- Carries a free-running front wheel in a steered knuckle.
- Datum: the kingpin's axis; z points out to the wheel.
- Two bearings with 8 mm bores and inner rings 10.5 mm across fill z = -12 to -7 and 7 to 12. A spacer joins their inner rings.
- A wheel driver with an 8 mm bore fills z = 12 to 30. It has a 2.5 mm cross hole at z = 24 for a 2 mm spring pin.
- The rim's 8.3 mm hole runs from z = 30 to 33. A 1.6 mm washer and an M6 lock nut, up to 8 mm high, follow.
- Inboard, the axle beam begins at z = -19.
- Loads at the wheel, z = 32: 22 N down, 48 N rearward, and 18 N sideways at the floor, 82.5 mm below.
- Water splashes. Needed each year: 2.

One nut has to clamp rim, driver, both inner rings and spacer together, so the axle is a headed pin with a thread at its outer end. It is turned from free-cutting stainless, which bears the splashes uncoated.

The head is 10.4 mm across and 2 thick. It presses on the inner ring alone and stays at least 4 mm from the beam, also when steered. The 7.99 mm journal slides through both bearings and reaches z = 32, so it also centres the rim. A relief then leads to the M6 thread, which ends at 44, beyond the nut.

The 2 mm pin hole is the journal's weak section. The side load gives 18 x 82.5 = 1,485 N mm; with the other two, about 1,700. Over 29 mm³ that is 59 MPa, low for this steel.

The model, in build123d:

```python
"""Stub axle. z is the distance from the kingpin."""

from build123d import *

FRONT_WHEEL_Y = 170
FRONT_WEB = (-6, 1)
HEX_SOCKET = 4
HEX_PIN = 6
WHEEL_SHAFT_D = 8
WHEEL_THREAD = 6
WHEEL_THREAD_LENGTH = 12
KINGPIN_Y = 138
KNUCKLE_HALF = 12
Y = Vector(0, 1, 0)
CUT = Mode.SUBTRACT
ON_BASE = (Align.CENTER, Align.CENTER, Align.MIN)


def outline(points, plane=Plane.XY):
    """A closed sketch through the points; a third number rounds that corner."""
    area = sum(a[0] * b[1] - b[0] * a[1] for a, b in zip(points, [*points[1:], points[0]]))
    with BuildSketch(plane) as sketch:
        Polygon(*[tuple(p[:2]) for p in (points if area > 0 else points[::-1])], align=None)
        for x, y, radius in (p for p in points if len(p) == 3):
            fillet(sketch.vertices().sort_by_distance((x, y, 0))[0], radius)
    return sketch.sketch


def half_section(points):
    """The sketch (radius, z) of a round piece."""
    return outline(points, Plane.XZ)


def facing(point, way, across=None):
    """A place whose z axis points that way."""
    return Location(Plane(point, x_dir=across, z_dir=way))


def boss(point, way, d, length, mode=Mode.ADD):
    with Locations(facing(point, way)):
        Cylinder(d / 2, length, align=ON_BASE, mode=mode)


def bore(point, way, d, depth):
    boss(point, way, d, depth, CUT)


FRONT_HEX = FRONT_WHEEL_Y + FRONT_WEB[0] + HEX_SOCKET - KINGPIN_Y - KNUCKLE_HALF


def wheel_end(hex_end):
    """A shaft's outline from the wheel's pilot to the end of its thread."""
    r, core, z = WHEEL_SHAFT_D / 2 - 0.005, WHEEL_THREAD / 2 - 0.7, hex_end + 2
    tip = z + WHEEL_THREAD_LENGTH
    return [(r, z - 0.4), (r - 0.4, z), (core, z), (core, z + 1.8), (WHEEL_THREAD / 2, z + 2.5), (WHEEL_THREAD / 2, tip - 0.7), (core, tip), (0, tip)]


STUB_HEX = KNUCKLE_HALF + FRONT_HEX

with BuildPart() as stub:
    revolve(half_section([(0, -KNUCKLE_HALF - 2), (5.2, -KNUCKLE_HALF - 2), (5.2, -KNUCKLE_HALF), (WHEEL_SHAFT_D / 2 - 0.005, -KNUCKLE_HALF), *wheel_end(STUB_HEX)]), Axis.Z)
    bore((0, -5, STUB_HEX - HEX_PIN), Y, 2, 10)

result = stub.part
```
